- Two of these, glued face to face, make one of the three floats of a 4.6 kg buoy.
- The buoy should ride about half submerged, so a pair must displace about 3 litres.
- A leak must not sink it: with any hollow space flooded, each float still has to carry its third, 1.5 kg.
- A sleeve, Ø25.8 and 68 mm long below its Ø34 flange, is glued into the float from the top, on the centreline. Below it, an M10 rod with a stop nut (18.5 mm over the corners) moves up and down inside the float.
- The float takes 70 N sideways against a boat, and the buoy stands on its floats ashore.
- Sun and lake water, 0 to 50 °C.
- 240 a year; there is no money for moulds.

Without a mould, a hollow plastic shell is out. Rigid closed-cell foam can be turned from a billet, and it floats even when damaged.

The half is Ø150 at the joint and 114 mm high, with a slightly barrelled side and a 56 mm rounding that leaves no edge to chip on a boat. It displaces 1.54 litres, so a pair gives 3.1.

Solid foam would be needlessly heavy. A ring-shaped pocket, Ø42 to Ø120 and 69 mm deep, is milled from the joint face and takes out 44% of the foam. Glued together, two pockets form a sealed ring of air. If that floods, 1.7 litres of foam are left for the 1.5 kg.

A Ø26 hole runs right through. It fits the sleeve and clears rod and nut. The wall is 8 mm round the hole and 15 mm at the joint's outside, and narrows to about 8.5 mm at the pocket's outer corner. A sprayed skin protects the outside; the glued faces stay bare.

The part in CadQuery (millimetres):

```python
"""Float half. Two are bonded together on z = 0, the equator."""

import math
import cadquery as cq

FLOAT_D, FLOAT_SIDE_R, FLOAT_DOME_R = 150, 385, 56
FLOAT_H, FLOAT_HOLE = 228, 26  # right under water, the three would carry twice the buoy's mass
FLOAT_ROOM, FLOAT_ROOM_H = (42, 120), 69  # a sealed ring of air; were it to flood, the foam round it would still carry its third of the buoy

half = FLOAT_H / 2
side_x = FLOAT_D / 2 - FLOAT_SIDE_R  # centre of the side's arc, on the equator
dome_angle = math.asin((half - FLOAT_DOME_R) / (FLOAT_SIDE_R - FLOAT_DOME_R))  # where the side runs into the dome
dome_x = side_x + (FLOAT_SIDE_R - FLOAT_DOME_R) * math.cos(dome_angle)


def side(angle):
    """Point on the side's arc, at an angle up from the equator."""
    return side_x + FLOAT_SIDE_R * math.cos(angle), FLOAT_SIDE_R * math.sin(angle)


body = (
    cq.Workplane("XZ")
    .moveTo(FLOAT_HOLE / 2, 0)
    .lineTo(FLOAT_D / 2, 0)
    .threePointArc(side(dome_angle / 2), side(dome_angle))
    .tangentArcPoint((dome_x, half), relative=False)
    .lineTo(FLOAT_HOLE / 2, half)
    .close()
    .revolve(360, (0, 0), (0, 1))
)
room = (
    cq.Workplane("XY")
    .circle(FLOAT_ROOM[1] / 2)
    .circle(FLOAT_ROOM[0] / 2)
    .extrude(FLOAT_ROOM_H)
)

result = body.cut(room)
```
